A wire feeder on a welding robot is live with welding voltage, and the steel tray under it is earthed. Keep the two apart.

The tray's flat is 180 mm long and 186 mm wide. From its rear right corner, the feeder's four M8 screws stand at (24, 23), (154, 23), (24, 163) and (154, 163), the first number forward. They come up through slots in the tray, already bushed against it, and the feeder's base has the threads. The feeder slides 8 mm each way to set the cable's slack, and your part may go with it.

The feeder's flat base, 249 mm long and 186 mm wide, covers the whole tray wherever it slides. The feeder weighs 6.5 kg, and each screw clamps with 8 kN. It must not creep, or the screws go slack. Metal dust settles around it, and the arm shakes it all day. One per robot, 400 a year.

Clamping rules out the soft insulators. Rubber or a plain thermoplastic would creep under 8 kN a screw, and the feeder would work loose. Phenolic laminate insulates and stays hard, and a flat piece can be milled from sheet. A laser would char every edge, and char conducts. On the window's wall it would lead straight from the feeder to the tray, and in the holes it is hard to sand out.

I make it 8 mm thick. Voltage alone would need far less, but dust builds bridges along the edge, and 8 mm gives it a longer way to go. The edge still wants wiping at service.

The outline is the tray's, 180 x 186 mm with 10 mm corners, which spreads the load and keeps the two metals 8 mm apart. Four 9 mm holes fit the M8 screws closely, and the pad slides with the feeder. A window of 96 x 102 mm is cut from the middle. The rest, about 23,500 mm², carries 32 kN at 1.4 MPa on average, with more near the screws.

CAD program (FreeCAD, mm):

```python
"""Insulating pad, with x forward and y to the left. The tray's rear right corner is at (-296, -48), and its top at z = 0."""

import FreeCAD as App
import Part
from FreeCAD import Vector

CLEAR = {3: 3.4, 4: 4.5, 5: 5.5, 6: 6.6, 8: 9, 10: 11, 12: 13.5, 16: 18}


def grid(us, vs):
    return [(u, v) for u in us for v in vs]


def oblong(u0, v0, u1, v1, radius):
    box = Part.makeBox(u1 - u0, v1 - v0, PAD_THICKNESS, Vector(u0, v0, 0))
    uprights = [e for e in box.Edges if e.BoundBox.ZLength > PAD_THICKNESS / 2]
    return box.makeFillet(radius, uprights)


def round_holes(spots, diameter):
    return [Part.makeCylinder(diameter / 2, PAD_THICKNESS, Vector(u, v, 0)) for u, v in spots]


TRAY = (-296, -48, -116, 138)
FEEDER_SCREWS = grid((-272, -142), (-25, 115))
PAD_THICKNESS = 8
FEEDER_PAD_OUTLINE = oblong(TRAY[0], TRAY[1], TRAY[2], TRAY[3], 10)
FEEDER_PAD_HOLES = round_holes(FEEDER_SCREWS, CLEAR[8]) + [oblong(-254, -6, -158, 96, 12)]

plate = FEEDER_PAD_OUTLINE.cut(FEEDER_PAD_HOLES)

result = plate
Part.show(result)
```
